The trolley's wheels have a hard plastic hub and need a tyre that runs quietly on paving and softens kerbs. The outside radius has to be 69 mm, because the deck's height depends on it.

The hub has a groove for the tyre. Its floor has a radius of 51 mm and is 18 mm wide. From there the sides slope out to a radius of 57.5 mm at 15 mm from the middle plane, where 2 mm flanges begin. The hub is 34 mm wide over them.

On the inner side, the frame is 23 mm from the wheel's middle plane. Each wheel carries 211 N and takes knocks on its edges. The tyre must go on without glue and not creep or roll off. Two per cart makes 200,000 a year.

With no glue, the tyre has to hold itself on by stretch, so it is solid natural rubber. Its bore is moulded at 50 mm radius for a 51 mm seat, a 2% stretch that grips the hub. Going over the 57.5 mm flange stretches it 15%, which rubber takes easily. Its inside follows the groove's slopes, so the flanges keep it from rolling off sideways.

It is 35 mm wide over a 34 mm hub. The rubber covers the flanges' edges, which would otherwise meet the kerb, and stays clear of the frame. As moulded, there is 19 mm of rubber in the middle and 11.5 mm over the flanges.

The tread is flat with slightly lowered edges. Eight round grooves run round it, 1.2 mm wide and only 0.6 mm deep, so the tyre strips easily from its compression mould.

CAD program (CadQuery, mm):

```python
"""Tyre."""

import cadquery as cq

WHEEL_R, TYRE_W, TYRE_CROWN, GROOVES, GROOVE_PITCH, GROOVE_W = 69, 35, 1, 8, 3.8, 1.2
HUB_R = 57.5
HUB_W = 34
SEAT_R, SEAT_W, FLANGE_T = 51, 18, 2  # the groove that the tyre is stretched into
TYRE_STRETCH = 1  # it is moulded so much under its seat


def tyre_seat(stretch=0):
    """Half of the hub's groove, from the middle plane to the flange's edge."""
    return [(SEAT_R - stretch, 0), (SEAT_R - stretch, SEAT_W / 2), (HUB_R, HUB_W / 2 - FLANGE_T)]


half = [
    *tyre_seat(TYRE_STRETCH),
    (HUB_R, TYRE_W / 2),
    (WHEEL_R - TYRE_CROWN, TYRE_W / 2),
    (WHEEL_R, GROOVES * GROOVE_PITCH / 2),
    (WHEEL_R, 0),
]
other_half = [(r, -z) for r, z in half[-2:0:-1]]

grooves = (
    cq.Workplane("XZ")
    .pushPoints([(WHEEL_R, (i - (GROOVES - 1) / 2) * GROOVE_PITCH) for i in range(GROOVES)])
    .circle(GROOVE_W / 2)
    .revolve(360, (0, 0, 0), (0, 1, 0))
)

tyre = (
    cq.Workplane("XZ")
    .polyline(half + other_half)
    .close()
    .revolve(360, (0, 0, 0), (0, 1, 0))
    .cut(grooves)
)

result = tyre
```
